At each end of a log grapple's hydraulic cylinder, an eye turns on a 30 mm pin between lever plates 116 mm apart, on two bronze bushes 34 mm outside and 30 mm long. A round steel end of 40 mm diameter is welded to it square to the pin, and at full retraction the cylinder's 80 mm end face comes to 31.2 mm from the pin's axis. The force reaches 77 kN at proof pressure, grease enters through an M8 × 1 nipple inside a 26 mm guard ring on the side away from the ground, and 600 eyes are needed a year.

I turn the eye from thick-walled S355 tube, 62 mm outside and 114 mm long, which leaves 1 mm of float at each end. The bushes sit at the ends and see 77,000 / (2 × 30 × 30) = 43 MPa. The 52 mm between them stores grease.

A flat milled 24 mm from the axis takes the weld and leaves 7 mm of wall over the bore. Its length matters. Full round stock reaches 31 mm from the axis, only 0.2 mm short of the retracted cylinder's face. The flat is therefore 84 mm long, 4 mm more than that face, and the gap becomes 7 mm.

A second, smaller flat, 100 degrees round from the first, seats the guard ring and has the nipple's tapped hole, which runs through to the bore. The bore is reamed to 34 mm after welding, before the bushes are pressed in.

CAD program (OpenSCAD, mm):

```openscad
// Eye.

$fn = 180;
eps = 0.01;

M8_FINE = [8, 1, 7];
DRILL_POINT = 140;
BUSH_OD = 34;
END_FLOAT = 1;
NIPPLE_THREAD = 8;
LEVER_T = 10;
LEVER_Y = 98;  // outer faces of the near and far levers
MID_LEVER_Y = -28;  // far face of the middle one
BARREL_OD = 80;
EYE_OD = 62;
EYE_FLAT = 24;
EYE_FLAT_W = BARREL_OD + 4;  // the flat clears the faces of gland and cap
EYE_L = LEVER_Y - LEVER_T - MID_LEVER_Y - 2 * END_FLOAT;
GUARD_ANGLE = 100;
GUARD_SEAT = 28;
GUARD_OD = 26;

// A hole down from z = 0 that ends in the drill's point, tapped at its mouth.
module tapped(size, thread_depth, depth) {
    thread = size[0];
    d = size[2];
    rotate_extrude()
        polygon([
            [0, eps],
            [thread / 2, eps],
            [thread / 2, -thread_depth],
            [d / 2, -thread_depth],
            [d / 2, -depth],
            [0, -depth - d / 2 / tan(DRILL_POINT / 2)]
        ]);
}

// Places its children on a round piece, with their z outward.
module radial(angle, r, z) {
    rotate([0, 0, angle])
        translate([r, 0, z])
            rotate([0, 90, 0])
                children();
}

module sleeve(outside, inside, length, edge = 1) {
    ro = outside / 2;
    ri = inside / 2;
    rotate_extrude()
        polygon([
            [ri + edge, 0],
            [ro - edge, 0],
            [ro, edge],
            [ro, length - edge],
            [ro - edge, length],
            [ri + edge, length],
            [ri, length - edge],
            [ri, edge]
        ]);
}

// A flat's cutter, standing on z = 0.
module flat(width) {
    translate([-width / 2, -EYE_OD / 2, 0])
        cube([width, EYE_OD, EYE_OD]);
}

difference() {
    translate([0, 0, -EYE_L / 2])
        sleeve(EYE_OD, BUSH_OD, EYE_L);
    radial(0, EYE_FLAT, 0)  // the rod or the cap is welded here
        flat(EYE_FLAT_W);
    radial(GUARD_ANGLE, GUARD_SEAT, 0) {
        flat(GUARD_OD + 4);
        tapped(M8_FINE, NIPPLE_THREAD, GUARD_SEAT);
    }
}
```
